In a clock movement an open mainspring, 19 mm wide, winds on an 8 mm arbor right beside the ratchet and click. We need a guard that keeps its coils from catching in that click work. The 8 mm length begins at the face of a 10 mm collar, and the spring's edge stands 0.4 mm beyond that face. Rivet heads of the click work end 0.2 mm short of the face and reach 20.1 mm from the axis. Fully wound, the coils have a radius of 19.6 mm. Beside the collar's face nothing else stands within 30 mm of the axis. The coils rub on the guard lightly as they open and close. Dry room, a little oil; 40,000 a year.

The guard has 0.4 mm of axial room, so it has to be thin sheet. I make it a plain disc of 0.3 mm DC01 steel, which leaves 0.1 mm free, and let it lie loose against the collar. A loose disc can turn with whichever coil drags on it, and it needs no fixing.

At 40 mm across it covers the wound coils with 0.4 mm to spare all round. It also covers the click work, except for 0.1 mm at the edge of the outermost rivet head.

The bore is 8.2 mm: a punched hole with 0.2 mm of play on the 8 mm arbor. Hole and outline are pierced and blanked in one die. Tumbling takes off the burr, which would otherwise scrape the spring's edge, and blackening with a film of oil is enough against rust indoors.

CAD program (FreeCAD, mm):

```python
"""Spring disc."""

import FreeCAD as App
import Part
from FreeCAD import Vector

PUNCHED_PLAY = 0.2
DRUM_D = 8
DISC_D = 40
DISC_T = 0.3

thickness = DISC_T
bore = DRUM_D + PUNCHED_PLAY

disc = Part.makeCylinder(DISC_D / 2, thickness)
result = disc.cut(Part.makeCylinder(bore / 2, thickness + 2, Vector(0, 0, -1)))

Part.show(result)
```
